- A fixed tab that holds a switch's hinged cover in two positions. One per unit, 3,000 a year, indoors.
- Datum: rim of the box at the middle of its end wall; heights from the rim. The tab lies against the wall's inside face.
- Cover shut: the toe of a 2.5 mm thick latch, on the centre line, hooks 2.4 mm under the tab's lower edge, which must be 30 mm below the rim. It pulls up with 150 N.
- Switch off: the same latch stands on the tab's top edge, 19 mm above the rim.
- The tab passes through a 6 x 22 mm slot in the cover. Cover and fittings reach 4 mm above the rim.
- Above them it takes a padlock shackle of 6 mm and a sealing wire.

Both working edges are ends of the same tab, so a flat plate does the job without a bend. It is laser cut from 2.5 mm DC01, 19 mm wide and 49 mm high: 30 mm below the rim and 19 mm above.

Under the toe, 150 N on 2.5 x 2.4 mm is 25 MPa, so mild steel is ample. The 30 mm against the wall leaves room for spot welds.

The top corners have a 7 mm radius. That still leaves a flat 5 mm wide in the middle for the 2.5 mm latch to stand on. The 19 mm width has 1.5 mm of play at each end of the cover's slot.

The padlock hole is a 10 x 6.5 mm slot centred 12.5 mm above the rim, clear of the cover's fittings and with 3.25 mm of steel above it. A 2.5 mm hole below it, off the centre line, takes the sealing wire.

The model, in CadQuery:

```python
"""Catch, drawn flat: its lower edge, 30 below the box's rim, lies on y = 0.

CATCH_Z, PADLOCK_Z and the second figure of SEAL_AT are heights from the box's underside; the rim is at 95.
"""

import cadquery as cq

PLATE = 2.5
CATCH_W, CATCH_Z, CATCH_H, PADLOCK_Z, SEAL_AT = 19, 65, 49, 107.5, (5.5, 100.5)

catch = (
    cq.Workplane("XY")
    .box(CATCH_W, CATCH_H, PLATE, centered=(True, False, False))
    .edges("|Z and >Y")
    .fillet(7)
)

# padlock
padlock = (
    cq.Workplane("XY")
    .pushPoints([(0, PADLOCK_Z - CATCH_Z)])
    .slot2D(10, 6.5)
    .extrude(PLATE)
)

# sealing wire
seal = (
    cq.Workplane("XY")
    .pushPoints([(SEAL_AT[0], SEAL_AT[1] - CATCH_Z)])
    .circle(PLATE / 2)
    .extrude(PLATE)
)

result = catch.cut(padlock).cut(seal)
```
